Headwear for a small wooden dancing doll, to be glued on: a bonnet that leaves her face free. Take the middle of her head as datum. The head is 16 mm wide and reaches 8 mm forward, or nearly 10 mm at the nose, and 8 mm back. It stands 11 mm up, and the chin is about 10 mm down. The neck, 9 mm thick, begins 8.2 mm below datum and must stay clear.

A separate frill will be sewn round the front edge, and a rosette on the flat of the back. Her loose arms fly up and hit the bonnet, so it should spring back into shape. It has to be light, as she balances another doll on a lever. Yearly need is 300, sewn by hand, and only simple formers are affordable.

Starched cloth, 0.4 mm thick, is light and recovers from a knock. I gather it over a fluted former, so that each one comes out alike, and trim it afterwards.

The bonnet is a hood with its closed, flat crown at the back of the head. The inside of the crown lies 8.05 mm behind the middle, so it rests on the head and takes the glue, and its flat outside gives the rosette a seat. From there it opens forward, from 7.8 mm half width to 11.2 mm, and to 12.8 mm half height, which passes over the top of the head.

The front edge stops 5 mm ahead of the middle. The face stands 3 mm proud of it, and the frill has an even edge to follow. Folds up to 1.4 mm deep stiffen the thin cloth: thirteen round the former, of which about nine are left after trimming. Below, the hood is cut away 7.5 mm under the middle, just above the neck.

The model, in CadQuery:

```python
"""Bonnet. A hood, its crown toward +z, open at the nape (+y) for the neck."""

from math import cos, hypot, radians, sin, sqrt
import cadquery as cq

CLOTH = 0.4
HOOD = dict(rows=[(8.05, 7.8, 8.8, 0.5), (6, 9.3, 10.6, 1), (3, 10.4, 12, 1.4), (-1, 11, 12.6, 1.4), (-5, 11.2, 12.8, 1.4)], folds=13)
HOOD_NAPE = 7.5


def polar(r, angle):
    return (r * cos(radians(angle)), r * sin(radians(angle)))


def row_at(rows, at):
    """A row between the given ones, which are sorted by their first size, on curves that never overshoot them."""
    rates = [[(v - u) / (b[0] - a[0]) for u, v in zip(a, b)] for a, b in zip(rows, rows[1:])]
    slopes = [rates[0], *([2 * p * q / (p + q) if p * q > 0 else 0 for p, q in zip(a, b)] for a, b in zip(rates, rates[1:])), rates[-1]]
    k = max([0] + [i for i, row in enumerate(rows[:-1]) if row[0] <= at])
    h = rows[k + 1][0] - rows[k][0]
    t = (at - rows[k][0]) / h
    return [(1 + 2 * t) * (1 - t) ** 2 * a + t * (1 - t) ** 2 * h * p + t * t * (3 - 2 * t) * b + t * t * (t - 1) * h * q
            for a, b, p, q in zip(rows[k], rows[k + 1], slopes[k], slopes[k + 1])]


def closed_curve(points):
    edge = cq.Edge.makeSpline([cq.Vector(*p) for p in points], periodic=True, parameters=list(range(len(points) + 1)))
    return cq.Wire.assembleEdges([edge])


def fold_radius(garment, z, angle):
    """How far the inner face of a gathered garment lies from its axis, at a height and an angle from its right side."""
    _, wide, deep, gather = row_at(garment["rows"][::-1], z)
    c, s = abs(cos(radians(angle))), abs(sin(radians(angle)))
    r = wide * deep / hypot(deep * c, wide * s)
    wave = sin(radians(garment["folds"] * angle + 50 * sin(radians(3 * angle + 25 * garment["folds"]))))
    return r + gather * (1 + wave) / 2


def fold_point(garment, z, angle, out=0, steepest=2):
    """A point on the garment's inner face, or on a face so far out from it."""
    r = fold_radius(garment, z, angle)
    down = (fold_radius(garment, z - 0.3, angle) - fold_radius(garment, z + 0.3, angle)) / 0.6
    along = (fold_radius(garment, z, angle + 3) - fold_radius(garment, z, angle - 3)) / (r * radians(6))
    return (*polar(r + out * min(sqrt(1 + down**2 + along**2), steepest), angle), z)


def former(garment, top, hem, out=0):
    """The solid within the garment's inner face, or within a face so far out from it."""
    return cq.Solid.makeLoft(
        [closed_curve([fold_point(garment, top + (hem - top) * i / 15, 4 * k, out, 1.5) for k in range(90)]) for i in range(16)]
    )


def gathered(garment):
    """A ring of cloth in folds, between an inner and an outer loft, with a flat top."""
    top, hem = garment["rows"][0][0], garment["rows"][-1][0]
    outer, inner = (
        sorted(block.Faces(), key=lambda f: f.Center().z)
        for block in (former(garment, top + CLOTH, hem, CLOTH), former(garment, top, hem))
    )
    hem_edge = cq.Face.makeFromWires(outer[0].outerWire(), [inner[0].outerWire()])
    shell = cq.Shell.makeShell([outer[1], inner[1], hem_edge, outer[-1], inner[-1]])
    return cq.Workplane(obj=cq.Solid.makeSolid(shell).fix())


nape = cq.Workplane("XY").box(60, 30, 60).translate((0, HOOD_NAPE + 15, 0))
hood = gathered(HOOD).cut(nape)

result = hood
```
